- Insulates the front of a chiller's plate evaporator, which reaches −40 °C in a 20 °C room.
- Datum: the centre of the evaporator's front face, 73 x 191 mm with 16 mm corners.
- Insulation already surrounds its edge, flush with that face. It measures 99 x 217 mm outside, with 29 mm corners, and its front is to be covered too.
- Four stubs of 12 mm diameter stand out of the face, 20 mm to each side of the datum and 77 mm above and below it.
- Two of them, for refrigerant, are 24 mm long. Each also needs 8 mm of bare length for a bonded temperature sensor.
- The refrigerant lines are already brazed to their stubs when this part is fitted.
- Condensate may drip: a tray lies below.
- 600 a year.

The refrigerant stubs limit the thickness: 24 mm less 8 mm for the sensor leaves 16 mm. I use 13 mm closed-cell foam, which leaves 11 mm of stub bare. Closed cells matter because damp would soak into open foam and freeze there.

At about 0.035 W/mK, 13 mm resists 0.37 m²K/W, and the air film adds 0.125. Over 0.021 m² the room then puts in 60 / 0.495 x 0.021 = 2.5 W. The foam's surface sits near 5 °C and will still sweat, which the tray allows for.

The outline follows the edge insulation, 99 x 217 mm with 29 mm corners, so the joint between the two is covered all round.

The four holes are 11.7 mm for 12 mm stubs. The foam stretches over them and closes against moist air. It is a flat shape, cut by laser without a tool, and soft enough to be slit and laid round the brazed lines.

CAD program (FreeCAD, mm):

```python
"""Evaporator front foam."""

import FreeCAD as App
import Part
from FreeCAD import Vector

FOAM, GRIP = 13, 0.975  # foam is cut a little under the size that it goes round
EVAPORATOR = (73, 191, 2 * FOAM)
EVAPORATOR_R = 16
EVAPORATOR_PORTS = (40, 154)
STUB_D = 12
openings = [
    Part.makeCylinder(STUB_D * GRIP / 2, FOAM, Vector(x, y, 0))
    for x in (-EVAPORATOR_PORTS[0] / 2, EVAPORATOR_PORTS[0] / 2)
    for y in (-EVAPORATOR_PORTS[1] / 2, EVAPORATOR_PORTS[1] / 2)
]

width = EVAPORATOR[0] + 2 * FOAM
length = EVAPORATOR[1] + 2 * FOAM
part = Part.makeBox(width, length, FOAM, Vector(-width / 2, -length / 2, 0))
corners = [e for e in part.Edges if e.BoundBox.ZLength > FOAM / 2]
part = part.makeFillet(EVAPORATOR_R + FOAM, corners)
part = part.cut(openings)

result = part
Part.show(result)
```
